A flywheel spins in an upright steel vacuum housing. This part closes the housing's lower end and stands it on the cabinet's floor.

- Datum: the housing's foot, on its axis.
- Housing: 352 mm across, with twelve M12 threads 22 mm deep on a 330 mm circle, the first at 15°. The seal is an O-ring of 300 x 5 mm.
- Inside, a probe with its lead reaches 15 mm below the datum, within 80 mm diameter.
- Floor: flat steel, with four M16 nuts under it at 410 mm square.
- Room on the floor from the axis: 265 mm to each side, 244 mm to the front, 254 mm to the back. Cooling fins above reach 218 mm from the axis.
- Loads: 1 bar of outside air, a module of about 570 kg, and a motor torque of 100 N m.
- The module is leak-tested, and spun on a test fixture, before it goes into the cabinet. It must be possible to lift this part by crane.
- 300 a year, used indoors.

One thick plate can seal, centre and carry the module. It is S355, sawn, faced on both sides and milled, with the seat, groove and corner holes cut in one setting.

- **Outline:** 480 mm square. The corner bolts then lie 290 mm from the axis, clear of the fins, with 35 mm to each edge.
- **Thickness:** 31.75 mm. The plate stands flat on the floor, so the M12 heads are sunk 13 mm, which leaves 15.75 mm of steel under them.
- **Seat:** a recess of 352.2 mm, 3 mm deep, centres the housing.
- **Seal:** the groove is 3.9 mm deep and squeezes the 5 mm cord by 22%. Its inner wall is 300 mm across, where the outside air presses the ring.
- **Well:** 90 mm across and 21 mm deep, 6 mm more than the probe needs. The 7.75 mm floor bears 1.24 x 0.1 x 45² / 7.75² = 4 MPa from the air.
- **Handling:** twelve M10 threads on a 390 mm circle take lifting eyes and the test fixture.
- **Finish:** painted, but bare on the vacuum side, where paint would give off gas.

The model, in CadQuery:

```python
"""Baseplate."""

import cadquery as cq

PITCH = {3: 0.5, 4: 0.7, 5: 0.8, 6: 1, 8: 1.25, 10: 1.5, 12: 1.75, 16: 2, 20: 2.5}
CLEAR = {3: 3.4, 4: 4.5, 5: 5.5, 6: 6.6, 8: 9, 10: 11, 12: 13.5, 16: 17.5}
COUNTERBORE = {6: 11, 8: 14, 12: 20}
BASE = 480
BASE_T = 31.75
BASE_BOLTS = 410
RECESS = 3
PROBE_WELL = (90, 21)
HOUSING_D = 352
RECESS_D, BASE_SUNK, BASE_CORNER, BASE_SPOT, FIXTURE_HOLES, FIXTURE_THREAD = HOUSING_D + 0.2, 13, 15, (42, 1), (390, 12), (10, 18)
END_BOLTS = (330, 12, 15)
END_SEAL = 300
GROOVE = (6.6, 3.9)


def core_size(d, pitch=None):
    return round(d - (pitch or PITCH[d]) + 0.01, 1)


def tap(body, d, depth, holes):
    """Blind tapped holes; the core is drilled two pitches further."""
    top = body.faces(">Z").workplane(origin=(0, 0, 0))
    body = top.polarArray(holes[0] / 2, 0, 360, holes[1]).hole(d, depth)
    top = body.faces(">Z").workplane(origin=(0, 0, 0))
    return top.polarArray(holes[0] / 2, 0, 360, holes[1]).hole(core_size(d), depth + 2 * PITCH[d])


def seal_groove(body, face):
    """The ring lies against the inner wall, where the air presses it."""
    groove = (
        cq.Workplane("XY", origin=(0, 0, face))
        .circle(END_SEAL / 2 + GROOVE[0])
        .circle(END_SEAL / 2)
        .extrude(-GROOVE[1])
    )
    return body.cut(groove)


low = RECESS - BASE_T
plate = (
    cq.Workplane("XY", origin=(0, 0, low))
    .rect(BASE, BASE)
    .extrude(BASE_T)
    .edges("|Z")
    .fillet(BASE_CORNER)
    .faces(">Z")
    .workplane(origin=(0, 0, 0))
    .circle(RECESS_D / 2)
    .cutBlind(-RECESS)
)
plate = seal_groove(plate, 0)
plate = (
    plate.faces(">Z")
    .workplane(offset=-RECESS, origin=(0, 0, 0))
    .circle(PROBE_WELL[0] / 2)
    .cutBlind(-PROBE_WELL[1])
    .faces("<Z")
    .workplane(origin=(0, 0, 0))
    .polarArray(END_BOLTS[0] / 2, END_BOLTS[2], 360, END_BOLTS[1])
    .cboreHole(CLEAR[12], COUNTERBORE[12], BASE_SUNK)
    .faces(">Z")
    .workplane(origin=(0, 0, 0))
    .rarray(BASE_BOLTS, BASE_BOLTS, 2, 2)
    .cboreHole(CLEAR[16], BASE_SPOT[0], BASE_SPOT[1])
)
plate = tap(plate, FIXTURE_THREAD[0], FIXTURE_THREAD[1], FIXTURE_HOLES)  # lifting eyes, and the spin pit's fixture

result = plate
```
